- Carries heat off a small brushed motor, about 3 W in steady use, in still air behind a gearbox.
- Datum: the motor's mounting face and axis, with distances rearward.
- It grips the motor's steel flux ring: 28.9 mm across, from 5.5 to 42 mm, with a 7 mm gap along one side.
- Opposite that gap, the clip that holds the motor's lead leaves a radius of 22.6 mm free; the side with the gap is open. Case posts end at 19.5 mm; solder tags start at 48 mm.
- One M3 × 14 screw tightens it, driven from the side, square to the motor's axis. It must come off when a motor is changed.
- Damp and dust; 50,000 a year.

Still air takes heat in proportion to surface, so a thin ring carries fifteen fins, 1 mm thick and 20° apart, out to a radius of 22.3 mm. They bring the surface to about three times that of the bare stretch of motor.

The section is the same all along, so it is extruded in 6063 and sawn to 23.5 mm, which fits between posts and tags. The ring is only 1.1 mm thick and flexes as the screw pulls it tight.

Two lugs stand 7.6 mm apart over the flux ring's gap. Their corners reach a radius of 23.3 mm, on the open side. One is drilled 3.4 mm clear and the other takes the M3 thread; at 3.2 mm it holds six turns. Lugs and gap add up to 14 mm, the screw's length. The fin next to each lug stops at a radius of 19 mm, as a full one would stand in the screwdriver's way.

The model, in CadQuery:

```python
"""Heat sink. The motor's axis is Z, its mounting face lies at Z = -5.5, and rearward is -Z."""

from math import cos, radians, sin
import cadquery as cq


def polar(r, angle, start=(0, 0)):
    return start[0] + r * cos(radians(angle)), start[1] + r * sin(radians(angle))


def both_sides(x, y):
    return [(x, y), (x, -y)]


FLUX_D = 28.9
SINK_Z, SINK_WALL, SINK_R = (-50, -26.5), 1.1, 22.3
FIN_T, FIN_FIRST, FIN_PITCH, SHORT_FIN_R = 1, 40, 20, 19
LUG_GAP = 7.6
LUG_T = 3.2
CLAMP_X = 18.8
CLAMP_D = 3
CLAMP_CLEAR = 3.4

r = FLUX_D / 2
length = SINK_Z[1] - SINK_Z[0]
base = cq.Workplane("XY", origin=(0, 0, SINK_Z[0]))

sink = base.circle(r + SINK_WALL).extrude(length)

for angle in range(FIN_FIRST, 361 - FIN_FIRST, FIN_PITCH):
    tip = SHORT_FIN_R if angle in (FIN_FIRST, 360 - FIN_FIRST) else SINK_R  # the short fins clear the screwdriver
    fin = base.pushPoints([polar((r + tip) / 2, angle)]).slot2D(tip - r, FIN_T, angle).extrude(length)
    sink = sink.union(fin)

lugs = (
    base.pushPoints(both_sides((r - 2 + SINK_R) / 2, (LUG_GAP + LUG_T) / 2))
    .rect(SINK_R - r + 2, LUG_T)
    .extrude(length)
    .edges("|Z")
    .fillet(0.4)
)

sink = (
    sink.union(lugs)
    .cut(base.circle(r).extrude(length))
    .cut(base.rect(2 * SINK_R, LUG_GAP, centered=(False, True)).extrude(length))
)

for d, way in ((CLAMP_D, -1), (CLAMP_CLEAR, 1)):
    sink = sink.cut(
        cq.Workplane("XZ")
        .center(CLAMP_X, sum(SINK_Z) / 2)
        .circle(d / 2)
        .extrude(way * (LUG_GAP / 2 + LUG_T))
    )

result = sink
```
